- Holds a table's fixed top board down to a side wall, from inside the storage space.
- Datum: the corner where the wall's inner face meets the board's underside. The board is level; the wall slopes inwards below it at 15° to the vertical.
- Along the wall there are 198 mm of room, starting at the board's front edge. At most 29 mm may hang below the board.
- The wall is 25 mm thick, with its grain running along this corner.
- The board is 25 mm thick. Its grain crosses the wall's, so it swells about 1% along the corner and must be free to do so.
- When the full table is lifted by the board's front edge, with 380 N, the foremost fixing on each wall pulls with about 160 N.
- Left and right walls are mirror images; one shape for both is wanted.
- 600 a year, two per table.

The cleat has to grip the wall firmly and the board loosely. It is a pine strip, 24 x 24 x 140 mm, with one face sawn at 15 degrees to lie on the wall. Its grain runs with the wall's, so that face can be glued.

Three upright 6 mm holes, 50 mm apart, take 4 mm washer-head screws into the board. Over the 100 mm between the outer ones the board moves about 0.5 mm at each; the holes allow 1 mm.

Two countersunk holes lie midway between these, 16 mm down. They run level, so the wall screws can be driven from inside the storage space. The strip must be screwed to the board first, because the sloping wall leaves no room to drive the upright screws from below. The wall screws then lie only 16 mm under the board, too close for a drill's chuck, about 20 mm in radius, if the drill is held level. A long bit that stands 120 mm out of the chuck, tilted 6°, brings the chuck's axis about 28 mm under the board, and clear; a right-angle driver whose head reaches less than 16 mm from the screw's axis also fits. A 40 mm screw passes about 20 mm of cleat and bites 20 mm into the wall without coming through.

The strip is symmetrical end to end, so turned round it fits the other wall.

CAD program (FreeCAD, mm):

```python
"""Cleat."""

from math import radians, tan
import FreeCAD as App
import Part
from FreeCAD import Vector

SIDE_LEAN = 15
CLEAT, CLEAT_LENGTH, CLEAT_PITCH = 24, 140, 50  # a cleat on each side holds the fixed top down
FLOAT_D = 6  # oversize holes let the cleats draw up to the sides, and the unglued top swell and shrink
SCREW_D = 4
CLEAR_D = 4.5
TOP_SCREW_IN, CLEAT_SCREW_DOWN = 9, 16  # from the cleat's free face, and from its top

y0 = -CLEAT_LENGTH / 2
profile = Part.makePolygon([
    Vector(0, y0, 0),
    Vector(-CLEAT, y0, 0),
    Vector(-CLEAT, y0, -CLEAT),
    Vector(-CLEAT * tan(radians(SIDE_LEAN)), y0, -CLEAT),
    Vector(0, y0, 0),
])
cleat = Part.Face(profile).extrude(Vector(0, CLEAT_LENGTH, 0))

for y in (-CLEAT_PITCH, 0, CLEAT_PITCH):
    cleat = cleat.cut(Part.makeCylinder(FLOAT_D / 2, CLEAT, Vector(TOP_SCREW_IN - CLEAT, y, -CLEAT)))

for y in (-CLEAT_PITCH / 2, CLEAT_PITCH / 2):
    start = Vector(-CLEAT, y, -CLEAT_SCREW_DOWN)
    hole = Part.makeCylinder(CLEAR_D / 2, CLEAT, start, Vector(1, 0, 0))
    countersink = Part.makeCone(SCREW_D, 0, SCREW_D, start, Vector(1, 0, 0))
    cleat = cleat.cut(hole.fuse(countersink))

result = cleat
Part.show(result)
```
